Dust must not creep between a robot's screen frame and the display behind it, and the display must not rattle. We need the seal between them. About the screen's centre, the frame's flat back has an opening of 111.4 x 62.8 mm with 5.7 mm corners and is 69 mm high. The display's case is 118.6 x 64.8 mm, with an active area of 110.7 x 62.3 mm whose edges must stay uncovered. The two are clamped 1 mm apart. Just above and below the case, the display's carrier has ribs whose tips stay 1.5 mm from the frame. Indoor use at room temperature; 5,000 a year.

A closed frame of foam seals and takes up play in one piece. Cut flat on a steel-rule die, it needs no mould, and the sheet's thickness sets its own. I use 1.5 mm foam, which the 1 mm gap squeezes by a third: enough to press on the case all round without bowing the panel.

The opening repeats the frame's 111.4 x 62.8 mm, so no foam shows along the picture's edges as long as it is laid true. The picture begins only 0.25 mm inside the opening at the top and bottom, and 0.35 mm at the ends, which is closer than foam can be laid by eye. So the sheet is bought with adhesive on the frame's side, and the foam is laid over a block that fills the frame's opening. Outside it measures 117.6 x 68.4 mm. The bands are 3.1 mm wide at the ends and 2.8 mm along the top and bottom.

Along the top and bottom the display's case overlaps the opening by only 1 mm. A band that narrow would tear and twist when handled, so the foam runs on past the case. There it meets the carrier's ribs at its free thickness and does not push them away. The corners are rounded, 9 mm outside and 6 mm inside, which suits a bent steel rule.

The model, in CadQuery:

```python
"""Display gasket. Keeps dust from the panel and takes up its play"""

import cadquery as cq

SHEET_R = 3

GASKET = (117.6, 68.4, 1.5)
GASKET_WEB = (3.1, 2.8)


def gasket_opening():
    (long, wide, thick), (end, side) = GASKET, GASKET_WEB
    return (
        cq.Workplane("XY")
        .rect(long - 2 * end, wide - 2 * side)
        .extrude(thick)
        .edges("|Z")
        .fillet(2 * SHEET_R)
    )


gasket = (
    cq.Workplane("XY")
    .rect(*GASKET[:2])
    .extrude(GASKET[2])
    .edges("|Z")
    .fillet(3 * SHEET_R)
    .cut(gasket_opening())
)

result = gasket
```
